Inside a small flying toy, an infrared lamp looks down through the floor while a receiver 24 mm away looks for the echo. As little as possible of the lamp's light may reach the receiver inside the housing. Design the screen around the lamp. Zero is the floor's inner face, on the lamp's axis.

- The floor is 1 mm thick with a 4.56 mm hole.
- A circuit board closes the space at 11.5 mm. The lamp hangs from it: 3.0 mm across, 5.2 mm long, no flange.
- The light should leave in a narrow downward beam.
- Other parts can come within 2.6 mm of the axis.
- Nothing may project below the floor.
- It is dropped in from above before the board, with no fastener.
- It carries no load but its own weight in falls.
- One per toy, 200,000 a year.

The floor and the board can hold this part between them, so it needs no clip or glue. It is a black ABS tube, injection moulded and drawn along its axis.

A 4.4 mm nose fills the hole in the floor and ends flush with the outside. Above it the body widens to 4.86 mm, and that small shoulder stands on the floor. It overlaps the hole by only 0.15 mm a side, because the neighbours leave no room for a wider body. The tube rises to 11.45 mm, 0.05 mm short of the board, so it all but closes the gap and does not lift the board.

The upper bore is about 3.2 mm and slips over the lamp. A flared entry helps the lamp in when the board comes down. Below the lamp the bore narrows to 2.6 mm at the nose. The lens ends 7.3 mm above that opening, so light from its centre leaves within atan(1.3/7.3) = 10°. The walls stay between about 0.85 and 1.1 mm, apart from the bevelled nose and the flared entry.

The part in CadQuery (millimetres):

```python
"""Belly tube. Shuts the belly emitter's light out of the tub. Its shoulder stands on the tub's floor at z = 0, and the board closes its upper end."""

import cadquery as cq

TUB_Z = 3.5
TUB_WALL = 1
BOARD_Z = 16
FLOOR_Z = TUB_Z + TUB_WALL
LED3_D = 3
LED3_L = 5.2
BELLY_D = 5.1
BELLY_NOSE = 4.4
BELLY_BORE = 2.6

length, bore = BOARD_Z - FLOOR_Z - 0.05, LED3_D / 2 + 0.08
tube = (
    cq.Workplane("XZ")
    .polyline([
        (BELLY_BORE / 2, -TUB_WALL),
        (BELLY_NOSE / 2 - 0.2, -TUB_WALL),
        (BELLY_NOSE / 2, 0.3 - TUB_WALL),
        (BELLY_NOSE / 2, 0),
        (BELLY_D / 2 - 0.12, 0),
        (BELLY_D / 2, length),
        (bore + 0.3, length),
        (bore + 0.05, length - 0.3),
        (bore, length - LED3_L),
    ])
    .close()
    .revolve(360, (0, 0, 0), (0, 1, 0))
)

result = tube
```
